Four sprung rods push used tips off a pipetting head. Each rod needs a cap at its top, which the descending ram strikes and the return spring lifts.

Measure from the base plate's top, on the rod's axis. At rest the 5 mm rod ends 8 mm above the plate; it has an M3 thread in its end and slides in a 5.3 mm hole. The spring stands on the plate around it: 9 mm outside, 0.8 mm wire, 16 mm long at rest, 14 N when pushed down. The ram is a flat aluminium face and meets the cap 19 mm above the plate. The stroke is 8 mm, and the cap itself must end it on the aluminium plate. Allow 225 N per cap there.

It works at every tip change, thousands of times a year, near aqueous vapour. 320 a year.

Three heights are given, and they shape the cap. It sits on the rod at 8 mm, carries the spring at 16 mm and meets the ram at 19 mm. So it has a neck 8 mm long and a flange 3 mm thick, 11 mm in all. After 8 mm of stroke the neck's lower end lands on the base plate and stops the rod.

The neck is 6.8 mm in diameter, which centres the spring's 7.4 mm bore with 0.3 mm a side. The flange is 10 mm, enough to cover the whole spring. Where the neck lands, a ring from 5.3 to 6.2 mm carries the load: 225/8.1 = 28 MPa, which aluminium stands.

An M3 countersunk screw goes down through a 3.4 mm bore into the rod. Its head lies flush, so the ram strikes the flange and not the screw.

Everything is round, so it is turned from bar, neck first. Stainless 303 cuts freely and doesn't rust in the vapour.

The model, in build123d:

```python
"""Ejector cap. Seats the spring; its lower end stops on the base plate.

That end lies on z = 0, which at rest is 8 mm above the plate's top.
"""

from build123d import *

CLEAR = {3: 3.4, 4: 4.5, 5: 5.5, 6: 6.6, 8: 9, 12: 13, 16: 17}  # ISO 273 clearance holes
SINK = 2.24  # ISO 10642 head, in thread diameters
UP = (0, 0, 1)
EJECT = 8
SPRING_L = 16
EJECTOR_HEAD = 3


def facing(way, points):
    return [Location(Plane(origin=p, z_dir=way)) for p in points]


def on_z(z, points, way=UP):
    return facing(way, [(x, y, z) for x, y in points])


def coned(spots, top, bottom):
    with Locations(spots):
        Cone(bottom / 2, top / 2, (top - bottom) / 2, align=(Align.CENTER, Align.CENTER, Align.MAX), mode=Mode.SUBTRACT)


def turned(profile):
    """A piece turned about z from its (radius, z) outline."""
    with BuildPart() as piece:
        with BuildSketch(Plane.XZ):
            Polygon(*profile, align=None)
        revolve(axis=Axis.Z)
    return piece.part


neck, b = SPRING_L - EJECT, CLEAR[3] / 2
with BuildPart() as cap:
    add(turned([(b, 0), (3.1, 0), (3.4, 0.3), (3.4, neck), (5, neck), (5, neck + EJECTOR_HEAD), (b, neck + EJECTOR_HEAD)]))
    coned(on_z(neck + EJECTOR_HEAD, [(0, 0)]), SINK * 3, CLEAR[3])

result = cap.part
```
